- Frames the right half of the opening in the top of a vehicle's shell; a mirrored piece meets it on the centre line.
- Datum: vehicle centre; x to the rear, y to the right, heights from the ground.
- It lies on the side skin's upper edge, 243 mm up. The skin's outer face is at y 395 and x 530, swept forward by 6° beyond y 95, with a 65 mm rear corner.
- In front it meets a sloping panel at x -366, which runs back at 30° beyond y 52.
- A 2 mm cover rests on it, its edge 29 mm in from the skin and 6 mm behind the sloping panel, with M4 screws in 5.5 mm holes at (-150, 375), (160, 375), (394, 360), (495, 130) and (-294, 130). Ears on the cover reach out to y 381 under the two screws at y 375.
- A load plate comes down to 256 mm, and to 254 mm at its hard stop.
- The lift, out to y 270 and with a corner of its motor bridge at (-244, -180), and a battery, back to x 417, pass through the opening.
- 200 a year.

The rim has to hold cover screws, stiffen the open top and leave the largest hole. Laser-cut 5 mm S235 does this as a flat piece, welded to the skin. It gives an M4 screw seven turns of thread without loose nuts.

Along the side and the tail the band is 43 mm wide, so the cover lies on 14 mm of it. On the slant in front the band narrows to 37 mm. A screw at (495, 130), as listed above, would stand only 2.2 mm inside the cover's edge, and the cover's 5.5 mm hole would break out there. The rim therefore has this hole at x 490, and the cover's designer is asked to move the cover's hole 5 mm forward to match, which leaves 4 mm of sheet beside it. The opening then reaches y 352 and x 487, well outside lift and battery. Only the mirrored piece's slanted front edge is close: the corner of the lift's motor bridge, left of the centre line, passes it with 4 mm. The top stands at 248 mm. With the cover and a low screw head it comes to about 252 mm, just under the lowered plate, and still 2 mm clear of it at the hard stop.

The outer top edge is milled to a 4 mm radius, since hands and clothing brush past it. The outline follows the skin exactly, so the weld can be ground to a clean line before painting.

The model, in CadQuery:

```python
"""Right rim. x and y are the vehicle's; z = 0 is the rim's top face, 248 mm above the ground."""

import math
import cadquery as cq

HALF_L, HALF_W = 530, 395
END_FLAT, END_SWEEP, CORNER_R = 95, 6, 65  # half the flat middle of an end face, the sweep beside it, the corners
DECK_Z, BODY_Z, LID_T, EDGE_R = 162, 248, 5, 4  # tops of deck and rim, their thickness and rounded edge
SHOULDER_X, SHOULDER_FLAT, SHOULDER_SWEEP = -447, 52, 30  # foot of the shoulder, half its flat middle, its sweep
RIM_W = 43
SIDES = (-1, 1)


def tan(degrees):
    return math.tan(math.radians(degrees))


def shoulder_x(y, z=DECK_Z):
    return SHOULDER_X + max(abs(y) - SHOULDER_FLAT, 0) * tan(SHOULDER_SWEEP) + z - DECK_Z


RIM_Z = BODY_Z - LID_T
COVER_SCREWS = [(x, s * y) for x, y in ((-150, 375), (160, 375), (394, 360), (490, 130), (-294, 130)) for s in SIDES]  # at x 490 the cover keeps 4 of sheet behind its hole


def upper_plate(inset, front, corner_r):
    """A plate with the outline of the high part of the body, inset at the sides and the tail, and by front behind the shoulder."""
    x, y, fold = HALF_L - inset, HALF_W - inset, END_FLAT - inset * tan(END_SWEEP / 2)
    corner = x - (y - fold) * tan(END_SWEEP)
    half = [(x, fold), (corner, y)] + [(shoulder_x(v, RIM_Z) + front, v) for v in (y, SHOULDER_FLAT)]
    return (
        cq.Workplane("XY")
        .polyline(half + [(px, -py) for px, py in half[::-1]])
        .close()
        .extrude(-LID_T)
        .edges("|Z")
        .filter(lambda e: e.Center().x > 0 and abs(e.Center().y) > y - 1)
        .fillet(CORNER_R - inset)
        .edges("|Z")
        .filter(lambda e: e.Center().x < 0 and abs(e.Center().y) > y - 1)
        .fillet(corner_r)
        .edges("|Z and >X")
        .fillet(30)
        .edges("|Z and <X")
        .fillet(10)
    )


rim = (
    upper_plate(0, 0, 43)
    .faces(">Z")
    .edges()
    .fillet(EDGE_R)
    .cut(upper_plate(RIM_W, RIM_W, 20))
    .cut(cq.Workplane("XY").pushPoints(COVER_SCREWS).circle(4 / 2).extrude(-LID_T))
    .cut(cq.Workplane("XY").box(1200, 500, 20).translate((0, -250, 0)))
)

result = rim
```
